- What it does: closes one end of a gait trainer's pelvis box, ties its front to its back, and carries one end of the screw that sets the hip width.
- Datum: the box's rear face at mid height, and the plane of the back plate's end.
- Back plate: M5 threads 5 ahead, 62 above and below. Tie rods of 10: M5 threads 94 ahead, 62 above and below.
- Width screw: axis 90 ahead at mid height; journal of 10 with a shoulder of 13 at the datum plane; bearing 6900 (10 × 22 × 6).
- The screw's handwheel has a hub of 26, which begins 13 outside the datum plane.
- The box's cover is 148 high outside and reaches 112 ahead.
- Load: a child falling sideways against one arm, 400 N outward along the screw.
- Indoors, wiped clean, knocked in vans. 200 a year, for left and right ends.

The handwheel's hub leaves 13 mm, so the plate is 12 mm thick and the wheel turns 1 mm clear. It is milled from 6061-T6, because the bearing seat must be true to the screw holes.

The 22 H7 seat is 6.2 mm deep from the inside, which gives the 6 mm bearing some end float. An 18 mm hole goes on through. The shoulder it leaves holds the outer ring, and the screw passes freely. A sideways fall puts 400 N on about 126 mm² of shoulder, 3 MPa.

The outline, 112 × 148 mm, follows the cover. Between the bearing and the back plate nothing is fastened, so a pocket of 52 × 120 mm goes in from the inside and leaves a 3 mm skin. The outer face stays flat for wiping.

Four 5.5 mm holes take the screws into back plate and tie rods. The plate is symmetric about mid height, so one version fits both ends.

CAD program (FreeCAD, mm):

```python
"""End plate."""

import FreeCAD as App
import Part
from FreeCAD import Vector

BOX_HALF = 74
BOX_FRONT = -138
BOX_BACK = -26
END_T, BACK_T, SCREW_Y, TIE_Y, TIE_Z = 12, 10, -116, -120, 62
CLEAR = {3: 3.4, 4: 4.5, 5: 5.5, 6: 6.6, 8: 9, 10: 11}

BACK_MIDDLE = BOX_BACK - BACK_T / 2
END_BOLTS = [(y, z) for y in (TIE_Y, BACK_MIDDLE) for z in (-TIE_Z, TIE_Z)]


def upright_edges(shape):
    return [e for e in shape.Edges if e.BoundBox.ZLength > 1]


def drill(shape, d, depth, *mouths):
    """Holes going up from their mouths."""
    for mouth in mouths:
        shape = shape.cut(Part.makeCylinder(d / 2, depth, Vector(*mouth)))
    return shape


def lead_in(shape, d, mouth, size=0.5):
    return shape.cut(Part.makeCone(d / 2 + size, d / 2, size, Vector(*mouth)))


def make_end_plate():
    """x runs to the rear, y up and z outward. The origin lies 26 behind the box's rear face, at mid height and in the plane of the back plate's end."""
    plate = Part.makeBox(BOX_BACK - BOX_FRONT, 2 * BOX_HALF, END_T, Vector(BOX_FRONT, -BOX_HALF, 0))
    front = [e for e in upright_edges(plate) if abs(e.CenterOfMass.x - BOX_FRONT) < 0.01]
    plate = plate.makeFillet(3, front)

    pocket = Part.makeBox(52, 120, END_T - 3, Vector(-70 - 52 / 2, -120 / 2, 0))
    pocket = pocket.makeFillet(10, upright_edges(pocket))
    plate = plate.cut(pocket)

    plate = drill(plate, 22, 6.2, (SCREW_Y, 0, 0))  # H7 for a 6900 bearing, with end float
    plate = lead_in(plate, 22, (SCREW_Y, 0, 0))
    plate = drill(plate, 18, END_T, (SCREW_Y, 0, 0))
    plate = drill(plate, CLEAR[5], END_T, *[(*q, 0) for q in END_BOLTS])
    return plate


result = make_end_plate()
Part.show(result)
```
